In the travelling head of a cloth cutter's sharpener, this gear turns the feed screw at a third of the drive shaft's speed. The steel pinion on that shaft has 15 teeth of module 0.6 at 20°, is 3.5 mm wide and sits 18 mm from the screw's axis. It runs at 4,340 rpm and passes on at most 0.1 N·m, since a friction drive slips beyond that. The screw offers a knurled seat of 6.06 mm. Measured down from the underside of the gear room's lid, the pinion lies between 0.2 and 3.7 mm, and other gears begin at 3.8 mm. The nearest wall is 14.5 mm from the screw's axis. The room is packed with grease, and the yearly need is 2,000.

A third of the speed means 45 teeth, and at module 0.6 these give exactly the 18 mm centre distance. The tip diameter is 28.2 mm, so the teeth clear the nearest wall by 0.4 mm.

The gear is 3 mm wide. Placed 0.2 mm under the lid, it leaves 0.6 mm above the gears below it.

At the slip limit the tooth force is 0.1 / 0.0045 = 22 N. Spread over 3 mm of width with a form factor of 0.4, the root sees about 31 MPa. Brass C360 carries that, runs quietly on the steel pinion and is quick to turn and hob. The teeth are thinned by 0.12 mm to leave backlash. The bore is reamed to 6 mm and pressed on the knurl, so there is no key to cut in so thin a gear.

The model, in FreeCAD:

```python
"""Feed gear."""

from math import acos, cos, pi, radians, sin, tan

import FreeCAD as App
import Part
from FreeCAD import Vector

BACKLASH = 0.12
MODULE = 0.6
FEED_GEAR = 45
GEAR_W = 3


def spline(points):
    curve = Part.BSplineCurve()
    curve.interpolate(points)
    return curve.toShape()


def teeth(module, count):
    """The section of an involute gear, with a tooth on +x."""
    pitch = module * count / 2
    base = pitch * cos(radians(20))
    root, tip = pitch - 1.25 * module, pitch + module
    involute = lambda r: tan(acos(min(base / r, 1))) - acos(min(base / r, 1))
    half = lambda r: pi / 2 / count - BACKLASH / 2 / pitch + involute(pitch) - involute(r)
    radii = [root + (tip - root) * k / 5 for k in range(6)]
    polar = lambda r, a: Vector(r * cos(a), r * sin(a), 0)
    edges = []
    for a in [2 * pi * k / count for k in range(count)]:
        rise = [polar(r, a - half(r)) for r in radii]
        fall = [polar(r, a + half(r)) for r in reversed(radii)]
        next_root = polar(root, a + 2 * pi / count - half(root))
        edges += [
            spline(rise),
            Part.Arc(rise[-1], polar(tip, a), fall[0]).toShape(),
            spline(fall),
            Part.Arc(fall[-1], polar(root, a + pi / count), next_root).toShape(),
        ]
    return Part.Face(Part.Wire(edges))


count = FEED_GEAR
width = GEAR_W
bore = 6

gear = teeth(MODULE, count).extrude(Vector(0, 0, width))
result = gear.cut(Part.makeCylinder(bore / 2, width + 2, Vector(0, 0, -1)))
Part.show(result)
```
